At the knuckle end of a finger, an air bellows needs an anchor that also covers its hose joint. The datum is the cloth below the middle of the bellows' neck. The neck is 7.0 mm across and 1.6 long, at height 12, between a shoulder in front and a 9.7 mm button behind; a 7 mm hose follows on a barb that ends 8.8 mm back. A sewn seat has a floor 12 mm wide and 1.4 thick that reaches 6.5 mm fore and aft; within 3.3 mm fore and aft it offers ledges out to ±6.9 at height 2.05 and tenons 2.4 long out to ±7.5. The bellows pushes back with 17 N and pulls with 8 N. On some fingers a valve stands 19 mm behind; from 10.5 mm back its handle passes 10.2 mm from the hose axis, tilted 50° to either side. 200,000 a year.

The bellows should button in by hand and never need to seal, so the block only grips its neck. A 1.4 mm web has a 7 mm hole with a throat of 6.4 mm below it; the thin neck gives as it snaps up through. The button then overlaps the web by 1.35 mm everywhere but at the throat.

Because the web reaches down to height 7, the legs below it flex over only 5 mm. Hooking 0.5 mm under the ledges strains them by 1.5 × 1.5 × 0.5 / 5² = 4.5 %. I choose HDPE, which is ductile enough for that. Mortises over the tenons take the thrust.

Behind the web a hood runs back to 18 mm, past the barb and 1 mm short of the valve. Its top corners have a 7 mm radius, which clears the tilted handle by about 1 mm; at 4.5 mm no gap would be left. The hood steps in by 0.2 mm at the seam where the mould parts, and is cored from both ends. The mortises lie across that draw, so a slide from the cloth side must form them.

The model, in FreeCAD:

```python
"""Root block. Holds the root of the bellows, and snaps over a seat. Its hood over the tube steps in at a seam.

Drawn with y up from the cloth and z toward the fingertip.
"""

import math

import FreeCAD as App
import Part
from FreeCAD import Vector

SMALL_DRAFT = 0.6
CLIP_L = 7
AXIS_H = 12
NECK_D = 7
CLIP_W = 17
CLIP_H = 21
CLIP_WALL = 1.5
LEG_X = CLIP_W / 2 - CLIP_WALL
BARB, BARB_H, LEG_H, CLIP_WEB, WEB_FOOT, THROAT = 0.6, 2, 7, 1.4, 9.5, 6.4
SNAP_PLAY = 0.1
TENON_L, TENON_X, MORTISE_H = 2.4, LEG_X + 0.5, 2.4  # tenons lead the thrust of a bellows into the seat
BLOCK_L, BLOCK_R, BLOCK_SEAM, BLOCK_STEP = 21.5, 7, 10, 0.2


def arch(radius, inset=0, below=0, z=0):
    """The outline of the block, seen along the finger."""
    x, top, r = CLIP_W / 2 - inset, CLIP_H - inset, radius - inset
    bend = r * (1 - math.sqrt(0.5))
    foot_right, foot_left = Vector(x, -below, z), Vector(-x, -below, z)
    side_right, side_left = Vector(x, top - r, z), Vector(-x, top - r, z)
    top_right, top_left = Vector(x - r, top, z), Vector(-x + r, top, z)
    return Part.Wire([
        Part.LineSegment(foot_left, foot_right).toShape(),
        Part.LineSegment(foot_right, side_right).toShape(),
        Part.Arc(side_right, Vector(x - bend, top - bend, z), top_right).toShape(),
        Part.LineSegment(top_right, top_left).toShape(),
        Part.Arc(top_left, Vector(-x + bend, top - bend, z), side_left).toShape(),
        Part.LineSegment(side_left, foot_left).toShape(),
    ])


def draft(length):
    """How far a drafted side moves over a length."""
    return abs(length) * math.tan(math.radians(SMALL_DRAFT))


def drafted_arch(radius, inset, below, z, length):
    """A solid arch from z along the finger, narrowing on all sides."""
    d = draft(length)
    return Part.makeLoft([arch(radius, inset, below, z), arch(radius, inset + d, below - d, z + length)], True, True)


def barb_outline(grow, z):
    """The hook of the right leg, grown on its free sides."""
    lean = math.atan2(BARB, BARB_H - 0.5 - 0.2)
    corners = [
        (LEG_X + 0.5, 0.2 - grow),
        (LEG_X + 0.5, BARB_H + grow),
        (LEG_X - BARB - grow, BARB_H + grow),
        (LEG_X - BARB - grow, BARB_H - 0.5 - grow * math.tan(lean / 2)),
        (LEG_X - grow * math.tan(math.pi / 4 - lean / 2), 0.2 - grow),
    ]
    return Part.makePolygon([Vector(x, y, z) for x, y in corners + corners[:1]])


def barbs(z, length):
    """Hooks at the foot of both legs, with their lead-in."""
    hook = Part.makeLoft([barb_outline(0, z), barb_outline(draft(length), z + length)], True, True)
    return [hook, hook.mirror(Vector(0, 0, 0), Vector(1, 0, 0))]


def mortises(below=0):
    """In the foot of both legs, open toward the fabric, for the tenons of the seat."""
    inner, outer = LEG_X - BARB - 0.4, TENON_X + 1.5 * SNAP_PLAY
    return [
        Part.makeBox(outer - inner, MORTISE_H + below, TENON_L + 2 * SNAP_PLAY, Vector(x, -below, -TENON_L / 2 - SNAP_PLAY))
        for x in (inner, -outer)
    ]


def hood(radius, z, length):
    """The room in the block: it takes the bellows and the seat, and leaves the legs free to snap over it."""
    room = drafted_arch(radius, CLIP_WALL, 1, z, length)
    for hook in barbs(z, length):
        room = room.cut(hook)
    return room


def buttonhole(z):
    """In the web. The neck of the bellows snaps up through its throat"""
    x, foot_x = THROAT / 2, (THROAT + 3) / 2
    neck_y = AXIS_H - math.sqrt((NECK_D / 2) ** 2 - x ** 2)
    left, right = Vector(-x, neck_y, z), Vector(x, neck_y, z)
    throat = Part.makePolygon([
        left,
        Vector(-x, WEB_FOOT, z),
        Vector(-foot_x, LEG_H - 1, z),
        Vector(foot_x, LEG_H - 1, z),
        Vector(x, WEB_FOOT, z),
        right,
    ])
    neck = Part.Arc(right, Vector(0, AXIS_H + NECK_D / 2, z), left).toShape()
    return Part.Face(Part.Wire(throat.Edges + [neck]))


front = CLIP_L / 2
seam, rear = front - BLOCK_SEAM, front - BLOCK_L

block = drafted_arch(BLOCK_R, 0, 0, seam, BLOCK_SEAM)
block = block.fuse(drafted_arch(BLOCK_R, BLOCK_STEP, 0, seam, rear - seam))
block = block.cut(hood(BLOCK_R, front, -front))
block = block.cut(hood(BLOCK_R, -front, front))
block = block.cut(drafted_arch(BLOCK_R, CLIP_WALL - BLOCK_STEP, 1, rear, BLOCK_L - CLIP_L))

web = Part.Face(arch(BLOCK_R, CLIP_WALL / 2, -LEG_H, -CLIP_WEB / 2)).extrude(Vector(0, 0, CLIP_WEB))
web = web.cut(buttonhole(-CLIP_WEB / 2 - 1).extrude(Vector(0, 0, CLIP_WEB + 2)))
block = block.fuse(web)
for mortise in mortises(1):
    block = block.cut(mortise)

result = block.removeSplitter()
Part.show(result)
```
